Design the inner half of a split clamp that holds a 50 mm instrument beside a 22 mm stainless frame tube on a buoy. The instruments are titanium or plastic, and must not touch the steel.

Datum: the tube's axis, with the instrument's axis parallel to it at x = 45 mm. The outer half is already drawn. It is 30 mm long along the tube, and stops 1 mm short of the plane through both axes. Two M6 × 50 screws of 304 stainless steel come through it at x = −19 and x = 78, mid-length, and their tips end 19 mm past that plane.

The load is slight, 30 N at most in a rough lift, but the grip must hold in waves for months under sea water. The outer half and the instrument come off for service while this half stays in hand. We use 20 a year.

An insulating clamp in sea water, 20 a year, suits acetal profiled from 30 mm plate: no mould, no corrosion, and it takes a thread.

The profile has half-round seats of 22 and 50 mm at the given spacing. Like the outer half it stops 1 mm short of the axes' plane, so a 2 mm gap stays open and the screws squeeze the tube and instrument, not each other.

The body is 113 mm long and reaches 31 mm from the plane, which leaves 6 mm behind the instrument and 9 mm between the seats. The M6 threads are 21 mm deep, so all 18 mm of screw that enters finds thread, three diameters in plastic. No nuts are needed behind it. But the screws touch only acetal, so the buoy's zinc anodes can't protect them, and 304 can corrode in the crevices of the threads within months, which is as long as the grip must hold. So the outer half's designer is asked to supply titanium screws with it instead, also M6 × 50: they need no anode, since titanium resists sea water even in crevices. They fit the outer half's holes and these threads unchanged. All walls are straight, so one cutter makes the outline and a jig places the two holes.

CAD program (FreeCAD, mm):

```python
"""Probe saddle."""

import FreeCAD as App
import Part
from FreeCAD import Vector

PITCH = {4: 0.7, 5: 0.8, 6: 1, 8: 1.25, 10: 1.5, 12: 1.75}
TUBE_D = 22
PROBE_D, CLAMP_SPAN, CLAMP_HALF, CLAMP_T = 50, 45, 31, 30   # instruments beside a stanchion
CLAMP_BOLTS = (-TUBE_D / 2 - 8, CLAMP_SPAN + PROBE_D / 2 + 8)
SPLIT = 1
Y = Vector(0, 1, 0)


def tapped(at, along, d, thread):
    pitch = PITCH[d]
    r = round(d - pitch + 0.01, 1) / 2
    depth = thread + 3 * pitch
    mouth = Part.makeCylinder(d / 2, thread, at, along)
    core = Part.makeCylinder(r, depth - thread, at + along * thread, along)
    point = Part.makeCone(r, 0, 0.6 * r, at + along * depth, along)
    return mouth.fuse([core, point])


PROBE_SADDLE_HOLES = [tapped(Vector(x, SPLIT, CLAMP_T / 2), Y, 6, 21) for x in CLAMP_BOLTS]   # for titanium screws, since no anode reaches them


def probe_clamp():
    a, b = CLAMP_BOLTS[0] - 8, CLAMP_BOLTS[1] + 8
    block = Part.makeBox(b - a, CLAMP_HALF - SPLIT, CLAMP_T, Vector(a, SPLIT, 0))
    corners = [e for e in block.Edges
               if abs(e.CenterOfMass.y - CLAMP_HALF) < 0.01 and abs(e.CenterOfMass.z - CLAMP_T / 2) < 0.01
               and abs(e.Length - CLAMP_T) < 0.01]
    block = block.makeFillet(2, corners)
    tube = Part.makeCylinder(TUBE_D / 2, CLAMP_T)
    probe = Part.makeCylinder(PROBE_D / 2, CLAMP_T, Vector(CLAMP_SPAN, 0, 0))
    return block.cut([tube, probe])


part = probe_clamp()
for hole in PROBE_SADDLE_HOLES:
    part = part.cut(hole)

result = part
Part.show(result)
```
